Each breaker pole needs a fixed conductor that carries 1600 A from the contacts inside the case to two plug-in clusters behind it. Three poles, 1500 a year.

Heights count down from the clusters' mid-plane, depths from the inner face of the case's rear wall, widths from the pole's centre.

- **Wall:** two M8 screws on the centre, 40 and 70 down.
- **Contacts:** they sit on a plane 12 in front of the wall face. Two main tips, 42 wide and 12 high, are 90 down at 31 either side. Arcing tips are above them at 68 down, and 40 wide arc runners reach from there to 20 down. All are brazed on.
- **Clusters:** centred 31 either side, they grip a 12 thick flat from above and below, 17 behind the wall face. Each is held by one M5 screw from the rear, on a face 36 behind the wall face.

The contacts need an upright face and the clusters a level tongue, so the part is one 12 mm copper bar with a single bend.

The main tips reach 31 + 21 = 52 from the centre, so the bar is 110 wide. That gives 1320 mm² and 1.2 A/mm², or 1.3 through an M8 hole. The upright leg ends 102 down, 6 below the main tips.

With an inside radius of 12 the tongue is flat from 12 behind the wall face, ahead of the fingers' contact at 17. A 10 mm slot splits it into two tongues of 50 x 12, one for each cluster. Together they keep 1200 mm². The slot runs through the bend, so it is milled after bending. Each tongue has an M5 thread 12 deep in its end.

Silver goes on after the tips are brazed, since brazing heat would spoil it.

The model, in FreeCAD:

```python
"""Upper conductor. y counts back from the contacts' plane, so the wall face is at y = 12; z counts up from the clusters' mid-plane."""

import math
import FreeCAD as App
import Part
from FreeCAD import Vector

SIDES = (-1, 1)
CLEAR = {3: 3.4, 4: 4.5, 5: 5.5, 6: 6.6, 8: 9, 10: 11, 12: 13.5}  # clearance holes
LEVEL = 358  # height of the breaker's middle in the whole product; BLADE_Z counts from it
BAR_W = 100
BAR_T = 12
BAR_R = 12
BLADE_Z = 152
CLUSTER_Y = 268
GROUP = 31  # from the pole's centre to each cluster and its tips
UPPER_Y, UPPER_END, UPPER_SCREWS, TONGUE_GAP = 220, 408, (440, 470), 10


def bent(x, t, r, bottom, end):
    """The section of sheet t thick, up from bottom and out to end, with inside radius r."""
    cy, cz = t + r, -t / 2 - r

    def bend(radius):
        d = radius * math.cos(math.radians(45))
        return Part.Arc(Vector(x, cy - radius, cz), Vector(x, cy - d, cz + d), Vector(x, cy, cz + radius)).toShape()

    edges = [
        Part.makeLine(Vector(x, 0, bottom), Vector(x, 0, cz)),
        bend(r + t),
        Part.makeLine(Vector(x, cy, t / 2), Vector(x, end, t / 2)),
        Part.makeLine(Vector(x, end, t / 2), Vector(x, end, -t / 2)),
        Part.makeLine(Vector(x, end, -t / 2), Vector(x, cy, -t / 2)),
        bend(r),
        Part.makeLine(Vector(x, t, cz), Vector(x, t, bottom)),
        Part.makeLine(Vector(x, t, bottom), Vector(x, 0, bottom)),
    ]
    return Part.Face(Part.Wire(edges))


def drill(start, end, d, *centres):
    """Cylinders along y from start to end, at (x, z) centres."""
    way = Vector(0, 1 if end > start else -1, 0)
    return [Part.makeCylinder(d / 2, abs(end - start), Vector(x, start, z), way) for x, z in centres]


def tongue_holes(end):
    return drill(end, end - 12, 5, *[(s * GROUP, 0) for s in SIDES])


top, end = LEVEL + BLADE_Z, CLUSTER_Y - UPPER_Y
bar = bent(-BAR_W / 2 - 5, BAR_T, BAR_R, UPPER_END - top, end).extrude(Vector(BAR_W + 10, 0, 0))
gap = Part.makeBox(TONGUE_GAP, end + 2, 1.5 * BAR_T + BAR_R, Vector(-TONGUE_GAP / 2, -1, -BAR_T / 2 - BAR_R))
bar = bar.cut(gap)
for hole in drill(0, BAR_T, CLEAR[8], *[(0, z - top) for z in UPPER_SCREWS]) + tongue_holes(end):
    bar = bar.cut(hole)

result = bar.removeSplitter()
Part.show(result)
```
